A drone's flight controller must be kept from the shaking of rotors that turn some 55 to 63 times a second in hover. It weighs 58 g, measures 42 × 84 × 14 mm and takes M3 screws from below at (0,±30) mm from the middle. Design the floating deck that carries it on four rubber balls of 0.9 N/mm each, whose 8 mm necks grip a 2 mm edge at (±28,±19). Power leads rise 46 mm to each side and must not be touched.

Here weight helps. The controller alone is so light that the balls would hardly isolate it: on a laminate deck, about 70 g in all would bounce at 36 Hz. In 2 mm stainless steel the deck weighs about 75 g. With the controller that makes 133 g on 3.6 N/mm, or 26 Hz, well under the rotors' speed.

The deck is 84 mm across and 72 mm long. The width puts mass far from the middle and so slows the rolling motion too, while 4 mm remain to the leads on each side. A 28 × 40 mm window takes metal from the centre, where it would add least to that effect.

It is a flat part, cut by laser. Tumbling then rounds the edges, because a sharp 8 mm hole would cut the rubber necks pulled through it.

The model, in build123d:

```python
"""Controller deck."""

from build123d import *

CLEAR = {2.5: 2.9, 3: 3.4, 4: 4.5, 5: 5.5}
CRADLE_T = 2
DAMPER_HOLE = 8
DECK_DAMPERS = [(sx * 28, sy * 19) for sx in (1, -1) for sy in (1, -1)]
FC_DECK = (84, 72)
FC_DECK_T = CRADLE_T
FC_SCREWS = [(0, 30), (0, -30)]


def pierce(holes):
    """Round holes in the sketch: {diameter: places}."""
    for d, places in holes.items():
        with Locations(*places):
            Circle(d / 2, mode=Mode.SUBTRACT)


with BuildPart() as deck:
    with BuildSketch():
        RectangleRounded(*FC_DECK, 8)
        RectangleRounded(28, 40, 6, mode=Mode.SUBTRACT)
        pierce({DAMPER_HOLE: DECK_DAMPERS, CLEAR[3]: FC_SCREWS})
    extrude(amount=FC_DECK_T)

result = deck.part
```
